Needed: one sheet for the rotor core of an 8-pole motor that starts and stops often, so inertia counts.

The core is 120 mm long and pressed on a 50.04 mm shaft, whose single key is 14 mm wide and stands to 28.5 mm from the axis. It carries four rows of eight magnets. Each magnet spans 38°, is 4 mm thick and is bonded on at 57 mm radius; a glass band at 61 mm radius holds them down. The magnets need something to locate them round the core.

The stator has 12 slots. To smooth the running, each row must be turned 3.75° from the next, with the same sheet throughout. About 96,000 sheets a year.

One sheet must give four magnet positions on one key, so it has four keyways. They sit at quarter turns, shifted by -5.625°, -1.875°, 1.875° and 5.625°. Each pack of 60 sheets uses another keyway, which steps the rows by 3.75°.

The rotor turns with its field and sees little change in it, so 0.5 mm M400-50A is thin enough; 240 sheets make the 120 mm. A progressive die punches them.

The outside is 114 mm, with eight ridges 1 mm high and 6.6° wide. They leave 0.4° of play beside each 38° magnet and stay well below the band. Eight 16 mm holes on an 82 mm circle take away about a sixth of the sheet's inertia. They lie under the middles of the poles, where the flux parts to both sides and little crosses. The bore is 49.96 mm, a 0.08 mm press on the shaft.

CAD program (CadQuery, mm):

```python
"""Rotor lamination."""

import math
import cadquery as cq


def polar(radius, angle):
    return radius * math.cos(math.radians(angle)), radius * math.sin(math.radians(angle))


def circle_of(diameter, count, first=45):
    return [polar(diameter / 2, first + 360 * k / count) for k in range(count)]


PRESS = 0.04
SLOTS = 12
CORE_D = 114
POLES = 8
MAGNET_ROWS = 4
MAGNET_ARC = 38
KEY_SLOT_R = 0.5
CORE_BORE = 50
SHEET_T = 0.5
CORE_KEY = (14, 9, 110, 5.5)
CORE_KEYWAY = 28.8
CORE_HOLES, CORE_HOLE_D = circle_of(82, POLES, 180 / POLES), 16  # under the poles, for less inertia
RIDGE_H, RIDGE_ARC = 1, 360 / POLES - MAGNET_ARC - 0.4  # ridges between the magnets locate them
SKEW_STEP = 360 / math.lcm(SLOTS, POLES) / MAGNET_ROWS
KEYWAY_ANGLES = [360 * row / MAGNET_ROWS + (row - (MAGNET_ROWS - 1) / 2) * SKEW_STEP for row in range(MAGNET_ROWS)]

ridge = (
    cq.Workplane("XY")
    .lineTo(*polar(CORE_D / 2 + RIDGE_H, -RIDGE_ARC / 2))
    .threePointArc((CORE_D / 2 + RIDGE_H, 0), polar(CORE_D / 2 + RIDGE_H, RIDGE_ARC / 2))
    .close()
    .extrude(SHEET_T)
)
keyway = (
    cq.Workplane("XY")
    .box(CORE_KEYWAY, CORE_KEY[0], SHEET_T, centered=(False, True, False))
    .edges("|Z")
    .fillet(KEY_SLOT_R)
)

piece = cq.Workplane("XY").circle(CORE_D / 2).extrude(SHEET_T)
for k in range(POLES):
    piece = piece.union(ridge.rotate((0, 0, 0), (0, 0, 1), 360 * k / POLES))
piece = (
    piece.faces(">Z")
    .workplane(origin=(0, 0, 0))
    .hole(CORE_BORE - PRESS)
    .faces(">Z")
    .workplane(origin=(0, 0, 0))
    .pushPoints(CORE_HOLES)
    .hole(CORE_HOLE_D)
)
for angle in KEYWAY_ANGLES:
    piece = piece.cut(keyway.rotate((0, 0, 0), (0, 0, 1), angle))

result = piece
```
